This is the weatherproof shell of a six-rotor drone; a separate inner frame carries the flight loads, and the shell bears only the lid, with a 12 N latch and about 25 N of gasket pressure. Take the centre of its underside as datum: a floor disc of 177 mm radius is bonded below z = 0, and a 5 mm wide gasket lies at 176.5 mm radius on a flat rim at z = 113. Six round arm sockets, 46.4 mm across, leave at 60 degree steps on axes that start at z = 36 and rise by 4.5 degrees; the shell must close round each in elastic sealant and end before a nut that starts 295 mm out. Batteries reaching 165 mm radius pass through the top, and frame lugs reaching 168 mm radius stand on the floor disc. Hinge and latch each need two M2.5 screws, 12 mm apart, at 192 mm radius and z = 97, on opposite sides, each midway between two sockets. It flies in rain; 100 are needed a year.

The shell is wide, hollow and has six side outlets, but carries little. Injection moulding would need a large tool with a collapsing core, which 100 a year can't repay. I mould it rotationally in PA6 as one closed hollow piece with a 2 mm wall, then rout the openings.

- The top opening has a radius of 173 mm: 8 mm clear of the batteries, with a flat rim left under the gasket. The floor opening, 169 mm, clears the frame's lugs and leaves a bonding flange 8 mm wide.
- The side bows from 186 mm radius at the edges to 198 at mid-height, which makes the thin wall stiffer than a straight one.
- Each outlet flares from a broad oval into a stub about 53 mm across, with large blends so that the powder coats it evenly.
- The stubs are bored to 48 mm. That leaves 0.8 mm round each socket for sealant, which takes up moulding scatter and the nylon's swelling. They end about 2.7 mm short of the nut: PA6 grows by about 0.6% as it takes up moisture from the air, which is 1.8 mm at 292 mm out, so stubs that ended only 0.7 mm short would press on the nuts. I have them routed to that length once the moulding has taken up its moisture, which keeps the whole gap for further swelling in the rain.

The model, in FreeCAD:

```python
"""Body."""

import math
import FreeCAD as App
import Part
from FreeCAD import Vector


def sin(degrees):
    return math.sin(math.radians(degrees))


def cos(degrees):
    return math.cos(math.radians(degrees))


def pos(x, y, z):
    return App.Placement(Vector(x, y, z), App.Rotation())


def rot(axis, degrees):
    return App.Placement(Vector(0, 0, 0), App.Rotation(axis, degrees))


X, Y, Z = Vector(1, 0, 0), Vector(0, 1, 0), Vector(0, 0, 1)

ARM_COUNT, FIRST_ARM, RISE = 6, 240, 4.5  # the arms rise outward, and each rotor stands square to its arm
ARM_ANGLES = [(FIRST_ARM + k * 360 / ARM_COUNT) % 360 for k in range(ARM_COUNT)]
ARM_H = 36
BODY_H, BODY_R, BODY_EDGE_R = 113, 198, 186
BODY_WALL, OPENING_R, FLOOR_OPENING_R = 2, 173, 169
BILGE_R, SHOULDER_R = 14, 8
SIDE_R = ((BODY_H / 2) ** 2 + (BODY_R - BODY_EDGE_R) ** 2) / (2 * (BODY_R - BODY_EDGE_R))
FLARE_START, FLARE_HALF_W, FLARE_HALF_H, FLARE_LIFT, FLARE_BLEND = 172, 78, 50, 5, 24
STUB_START, STUB_END, STUB_ROOT_D, STUB_END_D, STUB_BLEND = 241, 292, 53, 52, 20  # ends short of the nut at 295, for the nylon's swelling
STUB_BORE = 48
STUB_CAP = 3
M25_HOLE = 2.9
BODY_SEAT_SLOPE = 17
FITTING_PITCH = 12
FITTING_CURVE_R = 200
ARM_AXIS = pos(0, 0, ARM_H) * rot(Y, -RISE)


def circle(radius, z):
    return Part.Wire(Part.Circle(Vector(0, 0, z), Z, radius).toShape())


def body_profile(wall):
    """The half section in the XZ plane, with its bilge and shoulder rounded."""
    half_h = BODY_H / 2 - wall
    bulge = BODY_R - wall - (BODY_EDGE_R - wall * 0.65)
    side_r = (half_h ** 2 + bulge ** 2) / (2 * bulge)
    side_centre = Vector(BODY_R - wall - side_r, 0, BODY_H / 2)

    def corner(radius, end):
        """The round's points on the flat, at its middle and on the side; end is -1 below and 1 above."""
        reach = math.sqrt((side_r - radius) ** 2 - (half_h - radius) ** 2)
        to_centre = Vector(reach, 0, end * (half_h - radius))
        centre = side_centre + to_centre
        out = Vector(to_centre).normalize()
        up = Vector(0, 0, end)
        return centre + up * radius, centre + (out + up).normalize() * radius, centre + out * radius

    low_flat, low_mid, low_side = corner(BILGE_R - wall, -1)
    high_flat, high_mid, high_side = corner(SHOULDER_R - wall, 1)
    bottom, top = Vector(0, 0, wall), Vector(0, 0, BODY_H - wall)
    return Part.Face(Part.Wire([
        Part.LineSegment(bottom, low_flat).toShape(),
        Part.Arc(low_flat, low_mid, low_side).toShape(),
        Part.Arc(low_side, Vector(BODY_R - wall, 0, BODY_H / 2), high_side).toShape(),
        Part.Arc(high_side, high_mid, high_flat).toShape(),
        Part.LineSegment(high_flat, top).toShape(),
        Part.LineSegment(top, bottom).toShape(),
    ]))


def body_skin(wall=0.0):
    """The closed moulding, or with wall the room inside it. The underside is at z = 0."""
    # the stub is drawn along z, with x across the arm and y up
    ellipse = Part.Ellipse(Vector(0, FLARE_LIFT, FLARE_START), FLARE_HALF_W - 1.25 * wall, FLARE_HALF_H - 1.06 * wall)
    flare = Part.makeLoft([Part.Wire(ellipse.toShape()), circle(STUB_ROOT_D / 2 - wall, STUB_START)], True, False)
    tube = Part.makeLoft([
        circle(STUB_ROOT_D / 2 - wall, STUB_START),
        circle(STUB_END_D / 2 - wall, STUB_END - 0.85 * wall),
        circle(STUB_END_D / 6, STUB_END + STUB_CAP - wall),
    ], True, True)
    stub = flare.fuse(tube)
    joint = [e for e in stub.Edges if len(e.Vertexes) == 1 and abs(e.Vertexes[0].Z - STUB_START) < 0.1]
    stub = stub.makeFillet(STUB_BLEND + wall, joint)

    skin = body_profile(wall).revolve(Vector(0, 0, 0), Z, 360)
    skin = skin.transformed(rot(Z, 30).toMatrix())
    along_arm = ARM_AXIS * rot(Vector(1, 1, 1), 120)
    stubs = [stub.transformed((rot(Z, k * 360 / ARM_COUNT) * along_arm).toMatrix()) for k in range(ARM_COUNT)]
    skin = skin.multiFuse(stubs)

    roots = []
    for e in skin.Edges:
        if isinstance(e.Curve, Part.BSplineCurve):
            middle = e.valueAt((e.FirstParameter + e.LastParameter) / 2)
            if FLARE_START < math.hypot(middle.x, middle.y) < BODY_R + 1:
                roots.append(e)
    return skin.makeFillet(FLARE_BLEND + wall, roots)


def seat(centre_r, centre_z, radius, slope):
    """A frame on a round wall, on the +y side: z is the outward normal, and y runs down the wall."""
    return pos(0, centre_r + radius * cos(slope), centre_z + radius * sin(slope)) * rot(X, slope - 90)


def centred_cylinder(radius, height, place):
    cylinder = Part.makeCylinder(radius, height, Vector(0, 0, -height / 2))
    return cylinder.transformed(place.toMatrix())


BODY_SEAT = seat(BODY_R - SIDE_R, BODY_H / 2, SIDE_R, BODY_SEAT_SLOPE)
FRONT = rot(Z, 180)
PAIR = [pos(0, 0, -FITTING_CURVE_R) * rot(Y, math.degrees(side * FITTING_PITCH / 2 / FITTING_CURVE_R)) * pos(0, 0, FITTING_CURVE_R) for side in (-1, 1)]
BODY_SCREWS = [side * BODY_SEAT * at for side in (App.Placement(), FRONT) for at in PAIR]
STUB_MOUTHS = [rot(Z, a) * ARM_AXIS * pos(STUB_END + STUB_CAP, 0, 0) * rot(Y, 90) for a in ARM_ANGLES]
STUB_DEPTH = 8

body = body_skin().cut(body_skin(BODY_WALL))
body = body.cut(centred_cylinder(FLOOR_OPENING_R, 4 * BODY_WALL, App.Placement()))
body = body.cut(centred_cylinder(OPENING_R, 4 * BODY_WALL, pos(0, 0, BODY_H)))
body = body.cut([centred_cylinder(STUB_BORE / 2, 2 * STUB_DEPTH, mouth * rot(Z, 45)) for mouth in STUB_MOUTHS])
body = body.cut([centred_cylinder(M25_HOLE / 2, 4 * BODY_WALL, screw) for screw in BODY_SCREWS])

result = body
Part.show(result)
```
